Ceiling lights wash out the signal lamp on our robot cart. Design a shade for it that leaves the lamp visible from the front.

The lamp is a level cylinder, 40 mm across and 170 mm long. Its axis lies 27 mm in front of its own seat, which is 150 mm wide and 30 mm high. In the seat are two M3 threads, 60 mm left and right of the middle, for screws that come through the 1.5 mm cabinet panel from behind. A 10.5 mm square neck in the middle carries the wires through.

From the lamp's middle, a gauge begins 31 mm up and a breaker 27 mm down. The shade bears only a careless elbow. Indoor use, one per cart, 30 carts a year.

The lamp's own screws can hold the shade if part of it is clamped between panel and seat. One bent sheet does that: an upright flange behind the lamp and a roof over it, in 1.5 mm 5052-H32, laser cut, bent once and powder coated.

The flange has two 3.4 mm holes, 120 mm apart, and a 17 mm hole for the neck, whose diagonal is 15 mm. It reaches 17 mm below the middle, so the whole seat rests on it.

The flange moves the lamp's axis to 28.5 mm from the panel. The roof reaches 60 mm from the panel, 11.5 mm past the lamp, which still shows from the front beneath it. Its underside is 21.2 mm above the middle, 1.2 mm clear of the cylinder, and its top stays 8 mm below the gauge. At 160 mm long it overlaps the seat by 5 mm at each end.

A 34 mm roof would pass the axis and still be too short to do its work. Light from straight above would pass its edge and strike the lamp from 19 mm above the axis down, which is nearly all of the upper half that shows from the front. At 60 mm that light strikes only the last 5 mm at each end of the lamp, which are opaque caps, and the upper half between them stays in shade from lights up to 28° forward of overhead.

The roof's two front corners are rounded to 5 mm because they stand out furthest. An elbow's 100 N on the front edge puts about 100 MPa into the bend, roughly half of what the sheet yields at.

CAD program (CadQuery, mm):

```python
"""Lamp hood. x points out from the panel's face, y up from the lamp's middle, and z along the hood from one end; the lamp's middle is at z = HOOD_L / 2."""

import cadquery as cq

CLEARANCE = {3: 3.4, 4: 4.5, 5: 5.5, 6: 6.6, 8: 9}
SHEET, BEND_R = 1.5, 1.5
LAMP_FACE = (150, 30)
LAMP_SCREWS = (120, 0)
LAMP_OPENING = (12, 12)
HOOD_OUT = 60  # past the lamp, which reaches 48.5 from the panel
HOOD_CORNER_R = 5
HOOD_UP = 22

HOOD_L = LAMP_FACE[0] + 10
bottom = -LAMP_FACE[1] / 2 - 2
roof_top = HOOD_UP + SHEET / 2
roof_under = HOOD_UP - SHEET / 2

sheet = (
    cq.Workplane("XY")
    .polyline([
        (0, bottom),
        (SHEET, bottom),
        (SHEET, roof_under),
        (HOOD_OUT, roof_under),
        (HOOD_OUT, roof_top),
        (0, roof_top),
    ])
    .close()
    .extrude(HOOD_L)
)

# the bend, outside and inside
sheet = sheet.edges(cq.selectors.NearestToPointSelector((0, roof_top, HOOD_L / 2))).fillet(BEND_R + SHEET)
sheet = sheet.edges(cq.selectors.NearestToPointSelector((SHEET, roof_under, HOOD_L / 2))).fillet(BEND_R)

sheet = sheet.edges("|Y and >X").fillet(HOOD_CORNER_R)  # the roof's front corners

# the lamp's screws and its opening
holes = (
    cq.Workplane("YZ", origin=(0, 0, HOOD_L / 2))
    .pushPoints([(0, u * LAMP_SCREWS[0] / 2) for u in (-1, 1)])
    .circle(CLEARANCE[3] / 2)
    .extrude(SHEET)
    .pushPoints([(0, 0)])
    .circle((LAMP_OPENING[0] + 5) / 2)
    .extrude(SHEET)
)

result = sheet.cut(holes)
```
